- Job: side wall of a toy robot's box-shaped head, which also joins the front and back plates. A child screws it together.
- Measure from the wall's outer face and from mid-height.
- The front and back plates are 0.8 mm thick and 30 mm high, with inner faces 20 mm apart. Their ends are flush with this wall's outer face.
- Each plate has 4.2 mm holes 5 mm in from that face, at heights -10, 0 and +10 mm.
- M4 x 6 screws enter from outside through the top and bottom holes, at about 0.5 N m. The front plate goes on last, when no tool or finger can get inside.
- The outside should accept other kit pieces: 10 mm grid, 4.2 mm holes.
- Indoor toy, no sharp edges, 100,000 a year.

The screws arrive when the head is already closed, so this piece has to hold the thread itself. I make it a channel: a web 20 mm wide and 30 mm high, with a 10 mm flange along each plate.

It is 0.8 mm DC01. A plain tapped hole in that sheet would have hardly more than one turn of M4, so the four corner holes are drawn into collars 1.0 mm high. The thread is then 1.8 mm long, about two and a half turns. At 0.5 N m a screw pulls about 0.5 / (0.2 × 0.004) = 625 N, or some 62 MPa on the thread's π × 3.55 × 1.8 / 2 = 10 mm². The collars point inward, so the plates lie flat on the flanges.

The middle flange holes stay plain. The web carries three holes on the grid, in one column down its middle, and all three take other kit pieces. Two columns would give six holes, but only the middle two would be of use. Behind the top and bottom four, the corner screws reach 6 - 0.8 = 5.2 mm in from the plates and cross the holes' axes. That leaves 5 - 2 = 3 mm of depth from the wall's outer face, where an M4 x 6 through a 0.8 mm strip needs 5.2 mm. From the single column's axes the corner screws' tips stay 10 - 5.2 = 4.8 mm away, and the corners of an M4 nut reach only 7 / √3 = 4.04 mm. Kit pieces must still go on, with their nuts, before the front plate closes the head, and best before the back screws go in, while a socket has room. One progressive die pierces, taps and folds it, with 0.6 mm inside bends. Free flange corners have a 2 mm radius. Nickel plating follows tumbling.

CAD program (build123d, mm):

```python
"""Head end. It lies on its outer face, z = 0, with z into the head; its height runs along y, from mid-height."""

import math
from collections import namedtuple
from build123d import *

PITCH = 10
HOLE = 4.2  # clearance for M4
T = 0.8  # sheet thickness
BEND_R = 0.6
CORNER_R = 2
Sheet = namedtuple("Sheet", "t radius collar")
THIN = Sheet(T, BEND_R, 1)
THREAD = 4
FACE_COLUMNS, FACE_ROWS = 6, 3
FACE_W, FACE_H = 60, 30
HEAD_INSIDE = 20
END_FLANGE = 10


def sin(angle):
    return math.sin(math.radians(angle))


def cos(angle):
    return math.cos(math.radians(angle))


def tan(angle):
    return math.tan(math.radians(angle))


CORNER_X, CORNER_Z = (FACE_COLUMNS - 1) * PITCH / 2, (FACE_ROWS - 1) * PITCH / 2


def setback(bend, sheet=THIN):
    """From a bend's outer corner to where the sheet is flat again."""
    return (sheet.radius + sheet.t) * tan(bend / 2)


def section_sketch(x, width, sheet=THIN):
    """The sheet's section where a bend starts."""
    with BuildSketch(Plane.YZ.offset(x)) as section:
        Rectangle(width, sheet.t, align=(Align.CENTER, Align.MIN))
    return section.sketch


def bend_axis(x, way, sheet=THIN):
    """The axis about which the end at +x (way 1) or -x (way -1) folds up."""
    return Axis((x, 0, sheet.radius + sheet.t), (0, -way, 0))


def lug_plane(corner, way, bend):
    """The outer face of a lug: x runs from the outer corner to the tip, z into the sheet."""
    return Plane((corner, 0, 0), x_dir=(way * cos(bend), 0, sin(bend)), z_dir=(-way * sin(bend), 0, cos(bend)))


def tapped_collar(sheet=THIN):
    """Stands in a hole of the sheet, on its outer face."""
    with BuildPart() as collar:
        with BuildSketch():
            Circle((THREAD + sheet.t) / 2)
            Circle(THREAD / 2, mode=Mode.SUBTRACT)
        extrude(amount=sheet.t + sheet.collar)
    return collar.part


def flange_sketch():
    with BuildSketch() as flange:
        with Locations((setback(90), 0)):
            Rectangle(END_FLANGE - setback(90), FACE_H, align=(Align.MIN, Align.CENTER))
        fillet(flange.vertices().group_by(Axis.X)[-1], CORNER_R)
        with Locations((FACE_W / 2 - CORNER_X, 0)), GridLocations(PITCH, PITCH, 1, FACE_ROWS):
            Circle(HOLE / 2, mode=Mode.SUBTRACT)
    return flange.sketch


flat = HEAD_INSIDE / 2 - setback(90)
with BuildPart() as channel:
    with BuildSketch():
        Rectangle(2 * flat, FACE_H)
        # One column, between the tips of the corner screws
        with GridLocations(PITCH, PITCH, 1, FACE_ROWS):
            Circle(HOLE / 2, mode=Mode.SUBTRACT)
    extrude(amount=T)
    for way in (1, -1):
        revolve(section_sketch(way * flat, FACE_H), bend_axis(way * flat, way), 90)
        flange = lug_plane(way * HEAD_INSIDE / 2, way, 90)
        extrude(flange * flange_sketch(), T, dir=flange.z_dir)
        for z in (CORNER_Z, -CORNER_Z):
            add(flange * Pos(FACE_W / 2 - CORNER_X, z) * tapped_collar())

result = channel.part
```
